- Joins the two tubes of a drone's wing to a bar in the fuselage, so that the wing bolts down and lifts off.
- Datum: x forward, z up from the bar's top; mm. The bar is 12 wide.
- Main tube, 38.1 diameter, crosses at x 67.6, z 31.5. Rear tube, 16, crosses at x −87.3, z 25.7.
- M6 cap screws come down at x 110 (65 long) and x −70 (50 long), into threads 12 deep that end at z −12.
- Upper wing skin, inside: z 58 at x 110, z 44 at x −70. It has a hole of 13 over each screw. Lower skin, inside: z 9 at x 110, z 11 at x −70, with a window round each screw, 18 fore and aft and 15 across. Skins and foam must not be squeezed.
- Load: 742 N upward from the tubes.
- 80 pieces a year.

Everything lies in one upright plane, so I cut the profile by water jet from 12 mm 7075-T6 plate, the width of the bar. A laser would leave fine cracks in the edges of this alloy. The tube seats are then bored, and the screw holes are drilled down through the plate's edge.

Each screw has a solid post that stands on the bar. The head sits on top of the post, so the clamping force goes through metal and none reaches skin or foam. The posts are 53 and 38 mm high, set by the screws' lengths, and stay 5 to 6 mm under the skin; the heads, 6 mm high, reach up to its holes. The posts are 14 mm wide, which leaves 3.7 mm beside the 6.6 mm hole fore and aft, and 2.7 mm across the plate.

Round the main tube the ring is 2.9 mm thick: 742 N over two walls of 2.9 × 12 mm is 11 MPa. The rear ring has 3.9 mm. Both bores leave 0.1 mm of glue all round. A web joins the rings and posts.

CAD program (build123d, mm):

```python
"""Wing saddle. The profile lies in XY: x is the brief's x, y runs up with the bar's top at y 404, and z runs through the plate."""

from functools import cache
from build123d import *

BOOM_Z, PITCH = 379, 2.5
RIG = Pos(0, 0, BOOM_Z) * Rot(0, -PITCH, 0)
GLUE = 0.1
CLEAR = {2.2: 2.5, 2.9: 3.2, 3: 3.4, 4: 4.5, 5: 5.5, 6: 6.6}  # clearance holes
RAIL_TOP = 404
RAIL_H = 12
WING_BOLT_X, WING_BOLT_L = (110, -70), (65, 50)  # M6
WING_Z = 48
WING = RIG * Pos(0, 0, WING_Z)
BREAK_Y = 615
SPAR_AT, REAR_SPAR_AT = (70, 5.5), (-85, 6.5)
CENTRE_SPAR, CENTRE_REAR_SPAR = (38.1, 1.4, -BREAK_Y, BREAK_Y), (16, 1.8, -BREAK_Y, BREAK_Y)
SADDLE_T = 12
SADDLE_WEB = 4
SADDLE_POST = 14


def rod(d, start, end, mode=Mode.ADD):
    way = Vector(end) - Vector(start)
    add(Solid.make_cylinder(d / 2, way.length, Plane(start, z_dir=way)), mode=mode)


def bore(d, start, end):
    rod(d, start, end, Mode.SUBTRACT)


def holes(d, points):
    """Round holes in the sketch that is being drawn."""
    with Locations(*points):
        Circle(d / 2, mode=Mode.SUBTRACT)


def wing_point(x, z):
    """Where a point of the wing's section lies in the aircraft: x and z."""
    spot = (WING * Pos(x, 0, z)).position
    return spot.X, spot.Z


SADDLE_TOPS = [RAIL_TOP - RAIL_H + length for length in WING_BOLT_L]


def saddle_blank():
    """Upright in the aircraft: a ring round each spar, a post for each wing bolt, and a web between them."""
    front, rear = wing_point(*SPAR_AT), wing_point(*REAR_SPAR_AT)
    with BuildSketch() as profile:
        for middle, spar in ((front, CENTRE_SPAR), (rear, CENTRE_REAR_SPAR)):
            with Locations(middle):
                Circle(spar[0] / 2 + SADDLE_WEB - (spar is CENTRE_SPAR))
        for x, top in zip(WING_BOLT_X, SADDLE_TOPS):
            with Locations((x, (top + RAIL_TOP) / 2)):
                Rectangle(SADDLE_POST, top - RAIL_TOP)
        Polygon((WING_BOLT_X[1], 416), (front[0], 419), (WING_BOLT_X[0], 424), (WING_BOLT_X[0], 448), (front[0], 450),
                (front[0] - 24, 440), (front[0] - 44, 423), (WING_BOLT_X[1], 423), align=None)
        holes(CENTRE_SPAR[0] + 2 * GLUE, [front])
        holes(CENTRE_REAR_SPAR[0] + 2 * GLUE, [rear])
    return profile.sketch


@cache
def make_wing_saddle():
    with BuildPart() as saddle:
        extrude(saddle_blank(), SADDLE_T, dir=(0, 0, 1))
        for x, top in zip(WING_BOLT_X, SADDLE_TOPS):
            bore(CLEAR[6], (x, RAIL_TOP, SADDLE_T / 2), (x, top, SADDLE_T / 2))
    return saddle.part


result = make_wing_saddle()
```
